Design the tyre for a 350 g indoor robot that drives and steers with two wheels, often turning on the spot on painted board. The hub's axis runs 32.5 mm above the floor. Its rim is 52.8 mm in diameter and 12.6 mm wide, between two flanges of 54.8 mm that bring the width to 15 mm; each flange is 1.2 mm thick at its root and 1.0 at its edge. Two opposite ribs, 3 mm wide and 0.9 high, cross the rim. Each tyre carries 1.3 N and sees up to 0.08 N m from a stalled motor. It should go on by hand without glue and stay on. The maker needs 4,000 a year.

Grip on painted board at 1.3 N calls for a soft, high-friction material, so the tyre is natural rubber, pressed in a mould. It is solid: at this load a hollow section would save little and could squirm.

The axle height asks for 65 mm outside once the tyre is on the rim. The bore is 51.6 mm, so the tyre stretches about 2 % on to the rim and holds without glue. Rubber keeps its volume, so the stretch also swells the outside: moulded at 65 mm, it would grow to about √(65² + 52.8² − 51.6²) = 66 mm, and the axle would run 0.5 mm too high. The tyre is therefore moulded at 64 mm, which grows to 65 on the rim. Its edges are recessed for the flanges, and two 3 mm slots take the rim's ribs. At stall each rib pushes with about 0.08/0.027/2 = 1.5 N, which solid rubber takes easily.

The crown is flat over only 5 mm, and the shoulders fall away by 1 mm. Contact stays near the middle, which reduces scrubbing in turns and keeps the effective track constant. Three shallow grooves run round it, and 30 blocks are cut 0.6 mm deep into each shoulder. Four mould segments draw outward to release this tread.

The model, in build123d:

```python
"""Tyre."""

from math import pi
from build123d import *

WHEEL_W = 15
TYRE_D = 64  # as moulded; the stretch on to the rim brings it to 65
FLANGE_R = 27.4
FLANGE_T = 1.2
RIM_R = 26.4
TYRE_KEY_W, TYRE_KEY_H = 3, 0.9  # two ribs across the rim's bed drive the tyre
TYRE_SHOULDER, TYRE_CROWN_W, TYRE_STRETCH = 1, 5, 0.6
TREAD_BLOCKS, TREAD_DEPTH, GROOVE_W, GROOVE_OFFSET = 30, 0.6, 0.7, 2.6
SIPE_W, SIPE_TIP, SIPE_SKEW, POCKET_W, POCKET_L = 1, 1.3, 0.7, 3.4, 3.5


def row(count, pitch):
    return [(k - (count - 1) / 2) * pitch for k in range(count)]


def tyre_section(depth):
    """Half section of the full tyre, its running face lowered by depth; z counts from its middle."""
    crown, side, flat = TYRE_D / 2 - depth, WHEEL_W / 2, TYRE_CROWN_W / 2
    radius = ((side - flat) ** 2 + TYRE_SHOULDER ** 2) / (2 * TYRE_SHOULDER)
    with BuildSketch(Plane.XZ, mode=Mode.PRIVATE) as section:
        with BuildLine():
            Polyline((crown - TYRE_SHOULDER, side), (FLANGE_R, side), (FLANGE_R, side - FLANGE_T + 0.2), (RIM_R, side - FLANGE_T),
                     (RIM_R - TYRE_STRETCH, side - FLANGE_T - TYRE_STRETCH), (RIM_R - TYRE_STRETCH, 0))  # solid, and stretched 2 % on to the rim
            RadiusArc((crown - TYRE_SHOULDER, side), (crown, flat), radius)
            Line((crown, flat), (crown, 0))
            mirror(about=Plane.XZ)
        make_face()
    return section.sketch


full, carcass = tyre_section(0), tyre_section(TREAD_DEPTH)
side, block = WHEEL_W / 2, pi * TYRE_D / TREAD_BLOCKS
with BuildPart() as cuts:  # one block of the tread, on both shoulders
    with BuildSketch(Plane.YZ.offset(TYRE_D / 2 - TYRE_SHOULDER - 2 * TREAD_DEPTH)):
        with Locations((block / 2, side - POCKET_L / 2)):
            Rectangle(POCKET_W, POCKET_L)
        with BuildLine():
            Polyline(*[(x - SIPE_W / 2, y) for x, y in [(0, side), (0, GROOVE_OFFSET + 1), (SIPE_SKEW, SIPE_TIP)]],
                     *[(x + SIPE_W / 2, y) for x, y in [(SIPE_SKEW, SIPE_TIP), (0, GROOVE_OFFSET + 1), (0, side)]], close=True)
        make_face()
        mirror(about=Plane.XZ)
    extrude(amount=4 * TYRE_SHOULDER, dir=(1, 0, 0))
    revolve(carcass, Axis.Z, mode=Mode.SUBTRACT)
with BuildPart() as tyre:
    revolve(full, Axis.Z)
    Box(2 * (RIM_R + TYRE_KEY_H), TYRE_KEY_W, WHEEL_W, mode=Mode.SUBTRACT)
    with BuildSketch(Plane.XZ):
        with Locations(*[(TYRE_D / 2, z) for z in row(3, GROOVE_OFFSET)]):
            Rectangle(1.5 * TREAD_DEPTH, GROOVE_W)
    revolve(axis=Axis.Z, mode=Mode.SUBTRACT)
    with PolarLocations(0, TREAD_BLOCKS):
        add(cuts.part, mode=Mode.SUBTRACT)

result = tyre.part
```
